- Gathers the light of one lamp behind a toy robot's blue eye, and holds the eye's lens in place.
- Stands on a circuit board, the datum. The lamp there is a 5 mm LED, 5.8 mm across at its foot and 8.6 high.
- The lens has a flat flange, 21.2 mm outside and 16.4 inside, whose back lies 10.1 mm off the board. Board and lens are screwed towards each other.
- A thumb on the lens passes 50 N straight through to the board.
- The next lamp is 31.2 mm away, with two 5 mm screw bosses midway, 6.4 above and below the lamps' line.
- Should go in without tools or glue; 400,000 a year.

This is a spacer as much as a reflector: the height of its flange's face, 10.25 mm above the board, sets how firmly the lens is held. Closing the board traps it, so it needs no fastening. But the board stops on its screw bosses with 10.1 mm left. A cup of just that height would fill the gap without any squeeze, and one moulded 0.1 short would let the lens rattle. So flange and collar stand 0.15 higher; the board bends by the difference and keeps cup and lens tight, and a cup 0.1 short still has 0.05 of squeeze. The head's ribs are only 0.1 behind the board, so the bent board touches them and moves the face forward by about 0.1, within its 0.15 of play in the head.

The foot is a ring, 6.2 inside to clear the lamp's 5.8 and 8.4 outside. It carries the thumb: 50 N on 25 mm² is 2 MPa, easy for ABS. From there a cone opens to 14 mm near the top and throws the lamp's side light forwards. Blue plastic keeps the eye's colour deep even when the lamp is off.

At the top a flange of 21.2 backs the whole flange of the lens. A collar 0.8 high and 16.2 across enters the lens's 16.4 opening and centres the two. The flange ends 5 mm from the midpoint between the lamps, clear of the screw bosses.

The cup is round and opens in one direction, so a plain two-part mould makes it, parted at the flange.

The model, in build123d:

```python
"""Reflector cup. Stands on the eye board round its lamp and presses the lens home."""

from build123d import *

EYE_D = 19
LENS_SEAT = -41.6
LENS_FLANGE_D = 21.2
LENS_WALL = 1.2
EYE_BOARD_Y = -30.5
SQUEEZE = 0.15  # the board stops on its screw bosses, and bends by this to keep the lens tight

high, mouth = EYE_BOARD_Y - LENS_SEAT - 1 + SQUEEZE, EYE_D / 2 - LENS_WALL - 0.2
with BuildPart() as cup:
    with BuildSketch(Plane.XZ):
        Polygon((3.1, 0), (4.2, 0), (4.3, 2), (mouth + 0.2, high - 1.1), (LENS_FLANGE_D / 2, high - 1.1), (LENS_FLANGE_D / 2, high), (mouth, high),
                (mouth - 0.15, high + 0.8), (mouth - 1, high + 0.8), (mouth - 1.1, high - 1), (3.15, 2.4), align=None)
    revolve(axis=Axis.Z)

result = cup.part
```
